Behind the fan of a wall-mounted air conditioner a curved plastic wall guides air as cold as 13 °C. Its rear face looks into a pipe recess filled with room air, and must not sweat there.

Requirements, with depths forward from the casing's back and heights from its underside:
- The air side of the wall runs smoothly through (66, 30), (26, 66), (10, 105), (11, 135), (20, 155) and (34.5, 169) mm. The wall is 2.6 mm thick.
- A gutter with cold water closes the recess at the top. Its underside is 147.4 mm up and needs cover from the curved wall to the back.
- Nothing may stand out behind the casing's back.
- The wall is 588 mm long with the same section throughout.
- Room air is at 27 °C and 60 % humidity, with its dew point near 18.6 °C.
- 200,000 a year.

Closed-cell polyethylene foam insulates and takes up no water. Taking 0.04 W/m·K for the foam and 8 W/m²K for still air, a 5 mm layer brings the surface to about 20 °C with air at 13 °C behind the wall. That is above the dew point. Much more would not fit: where the wall comes nearest the back, 5 mm of foam leaves only about 1 mm.

The section follows the wall's rear face at an even 5 mm. At the top it turns into a short ledge that covers the gutter's underside and stops 0.5 mm short of the back. The foam ends 0.2 mm below the gutter, so it can be pushed in without buckling.

At the foot the foam stands against the recess's front wall, 63.4 mm from the back. It also fills the corner above, where the front wall slopes forward to meet the curved wall's rear face at 64.8 mm. Foam cut off at 61 mm would leave a strip of the curved wall about 4 mm wide bare along its whole length. The strip would stay near 14 °C, below the dew point, and sweat.

Since the section is constant, the liner is sawn to 588 mm from an extruded profile and needs no mould of its own. It is glued to the wall.

CAD program (OpenSCAD, mm):

```openscad
// Scroll liner.

$fn = 96;

SEAM = -66;
WALL = 2.6;
DUCT = [-340, 248];
SCROLL = [[SEAM, 30], [-26, 66], [-10, 105], [-11, 135], [-20, 155], [-34.5, 169]];
GUTTER_Z = 150;
FOOT_Z = 26;  // above this the recess's front wall slopes to the curved wall
FOAM = 5;

top = GUTTER_Z - WALL;
length = DUCT[1] - DUCT[0];

function reversed(v) = [for (i = [len(v) - 1 : -1 : 0]) v[i]];

// slope at the first of four points, on the cubic through all of them
function end_slope(p) =
    let (
        h = [for (i = [0 : 2]) norm(p[i + 1] - p[i])],
        d = [for (i = [0 : 2]) (p[i + 1] - p[i]) / h[i]],
        e0 = (d[1] - d[0]) / (h[0] + h[1]),
        e1 = (d[2] - d[1]) / (h[1] + h[2]),
        f = (e1 - e0) / (h[0] + h[1] + h[2])
    )
    d[0] - e0 * h[0] + f * h[0] * (h[0] + h[1]);

// relaxes the inner slopes until the curvature is continuous
function relax(p, h, m, rounds = 50) =
    rounds == 0 ? m :
    let (last = len(p) - 1)
    relax(p, h, [
        for (i = [0 : last])
            i == 0 || i == last ? m[i] :
            let (
                a = h[i - 1],
                b = h[i],
                d0 = (p[i] - p[i - 1]) / a,
                d1 = (p[i + 1] - p[i]) / b
            )
            (3 * (b * d0 + a * d1) - b * m[i - 1] - a * m[i + 1]) / (2 * (a + b))
    ], rounds - 1);

// slopes of the cubic spline through p, by chord length
function slopes(p) =
    let (
        last = len(p) - 1,
        h = [for (i = [0 : last - 1]) norm(p[i + 1] - p[i])],
        first_slope = end_slope([for (i = [0 : 3]) p[i]]),
        last_slope = -end_slope([for (i = [0 : 3]) p[last - i]])
    )
    relax(p, h, [
        for (i = [0 : last])
            i == 0 ? first_slope : i == last ? last_slope : [0, 0]
    ]);

// u counts the spans: point i lies at u = i
function spline_point(p, m, u) =
    let (i = min(floor(u), len(p) - 2), v = u - i, h = norm(p[i + 1] - p[i]))
    (1 + 2 * v) * pow(1 - v, 2) * p[i] + v * pow(1 - v, 2) * h * m[i]
    + v * v * (3 - 2 * v) * p[i + 1] - v * v * (1 - v) * h * m[i + 1];

function spline_tangent(p, m, u) =
    let (
        i = min(floor(u), len(p) - 2),
        v = u - i,
        h = norm(p[i + 1] - p[i]),
        t = 6 * v * (1 - v) * (p[i + 1] - p[i])
            + (1 - v) * (1 - 3 * v) * h * m[i]
            + v * (3 * v - 2) * h * m[i + 1]
    )
    t / norm(t);

function spline(p, steps = 24) =
    let (m = slopes(p))
    [for (k = [0 : steps * (len(p) - 1)]) spline_point(p, m, k / steps)];

// nine points at equal distances along the scroll, moved inwards
function scroll_line(inset) =
    let (
        steps = 100,
        m = slopes(SCROLL),
        q = spline(SCROLL, steps),
        last = len(q) - 1,
        run = [
            for (s = 0, i = 0; i <= last;
                 s = s + norm(q[min(i + 1, last)] - q[i]), i = i + 1) s
        ],
        spans = [for (i = [0 : last]) [run[i], i / steps]]
    )
    [
        for (k = [0 : 8])
            let (
                u = lookup(run[last] * k / 8, spans),
                p = spline_point(SCROLL, m, u),
                t = spline_tangent(SCROLL, m, u)
            )
            [p[0] + t[1] * inset, p[1] - t[0] * inset]
    ];

inner = scroll_line(WALL);
outer = scroll_line(WALL + FOAM);

module liner() {
    polygon(concat(
        spline(inner),
        reversed(spline(outer)),
        [
            [SEAM + WALL, outer[0][1]],  // against the recess's front wall
            [SEAM + WALL, FOOT_Z]
        ]
    ));
}

// under the gutter
module strip() {
    polygon([[-11, top], [-8, top - FOAM], [-0.5, top - FOAM + 0.2], [-0.5, top]]);
}

translate([DUCT[0], 0, 0])
    rotate([90, 0, 90])
        linear_extrude(height = length)
            intersection() {
                union() {
                    liner();
                    strip();
                }
                translate([SEAM, 0])
                    square([-SEAM, top - 0.2]);
            }
```
